This piece props a wooden console from the front. The console's base beam lies along the wall, and the foot joins the beam's vertical front face. Measure forwards from that face and upwards from the floor.

The beam has two round-ended sockets, 60 wide, 20 high and 51 deep, lying level and centred at heights 35 and 115. Its grain runs along the wall. Its top, at height 202, has a square edge 84 mm wide, and the two tops must run flush. A 44 mm wide pedestal rib also rests on the foot's top, over the first 4 mm. The beam's stepped outline turns at heights 50, 116 and 180, and the foot's should line up with it.

The floor, often uneven, pushes up with 170 N near the tip. Stay within 186 mm forwards, under the edge of the table top, but use most of that for stability. We make 120 a year.

The floor's push bends the joint: 170 N at the toe's centre, 153 mm out, is 26 Nm. It closes the joint at the top and opens it at the bottom, so the lower tenon does the pulling. From height 35 to the top edge is 167 mm, which gives 156 N on about 3,800 mm² of cheek, or 0.04 MPa.

I use solid oak, 84 mm thick to match the beam's edge, with the grain running forwards through the tenons. They are 59.8 x 19.8 x 50 mm, with 0.2 mm of play, 1 mm left at the socket's end and a 2 mm lead-in. They are milled first, while the block is still square and easy to clamp.

The foot reaches 178 mm and stands only on its last 50 mm. Behind that the sole is hollowed by 2 mm, clear of bumps. The outline is routed with the block lying flat, then upright for the steps' sharp corners, and its side edges above the sole get a 4 mm radius that stops at the joint.

CAD program (CadQuery, mm):

```python
"""Front foot.

Forwards is -Y, and z = 0 is the floor. The origin lies 42 mm (FOOT_T / 2) behind the beam's front face,
and FOOT_L, LEDGE_L, KNEE_L and CAP_L count from there: 220 here is 178 from the face.
"""

import math

import cadquery as cq

FIT = 0.2  # play, off each tenon's width and thickness
FOOT_L, FOOT_H, FOOT_T = 220, 202, 84
TOE_H, HOLLOW_R = 50, 66
LEDGE_L, LEDGE_H = 158, 116
KNEE_L, KNEE_H, KNEE_R = 138, 180, 52
CAP_L, COVE_R = 70, 9
LIP_R, FOOT_EDGE_R = 5, 4
SOLE_RELIEF, PAD_L, RELIEF_RUN = 2, 50, 20  # the sole is hollow, so that only the toe stands
LEAD_R = 2  # lead-in on the tenons' ends
FOOT_TENON_W, FOOT_TENON_T, FOOT_TENON_L = 60, 20, 50  # twin tenons, their cheeks along the beam's grain
FOOT_TENONS_Z = (35, 115)


def foot_profile(plane):
    """Relieved sole, toe, hollow, ledge, knee and coved cap, from the shoulder outwards."""
    return (
        cq.Workplane(plane)
        .moveTo(FOOT_T / 2, SOLE_RELIEF)
        .lineTo(FOOT_L - PAD_L - RELIEF_RUN, SOLE_RELIEF)
        .tangentArcPoint((FOOT_L - PAD_L, 0), relative=False)
        .lineTo(FOOT_L, 0)
        .lineTo(FOOT_L, TOE_H)
        .radiusArc((LEDGE_L, LEDGE_H), HOLLOW_R)
        .lineTo(KNEE_L, LEDGE_H)
        .lineTo(KNEE_L, KNEE_H - KNEE_R)
        .radiusArc((KNEE_L - KNEE_R, KNEE_H), -KNEE_R)
        .lineTo(CAP_L, KNEE_H)
        .lineTo(CAP_L, FOOT_H - COVE_R)
        .radiusArc((CAP_L - COVE_R, FOOT_H), COVE_R)
        .lineTo(FOOT_T / 2, FOOT_H)
        .close()
    )


lips = [(FOOT_L, TOE_H), (LEDGE_L, LEDGE_H), (CAP_L, FOOT_H - COVE_R), (CAP_L - COVE_R, FOOT_H)]


def is_lip(edge):
    """Whether an edge across the foot lies on one of the lips."""
    c = edge.Center()
    return any(math.hypot(c.y + l, c.z - h) < 0.1 for l, h in lips)


side = cq.Plane(origin=(FOOT_T / 2, 0, 0), xDir=(0, -1, 0), normal=(-1, 0, 0))
foot = foot_profile(side).extrude(FOOT_T)
foot = foot.edges("|X").filter(is_lip).fillet(LIP_R)
foot = (
    foot.faces("<X or >X")
    .edges()
    .filter(lambda e: e.Center().z > SOLE_RELIEF + 1 and e.Center().y < -FOOT_T / 2 - 1)
    .fillet(FOOT_EDGE_R)
)

tenons = (
    cq.Workplane("XZ", origin=(0, -FOOT_T / 2, 0))
    .pushPoints([(0, z) for z in FOOT_TENONS_Z])
    .slot2D(FOOT_TENON_W - FIT, FOOT_TENON_T - FIT)
    .extrude(-FOOT_TENON_L)
)
foot = foot.union(tenons).faces(">Y").edges().fillet(LEAD_R)

result = foot
```
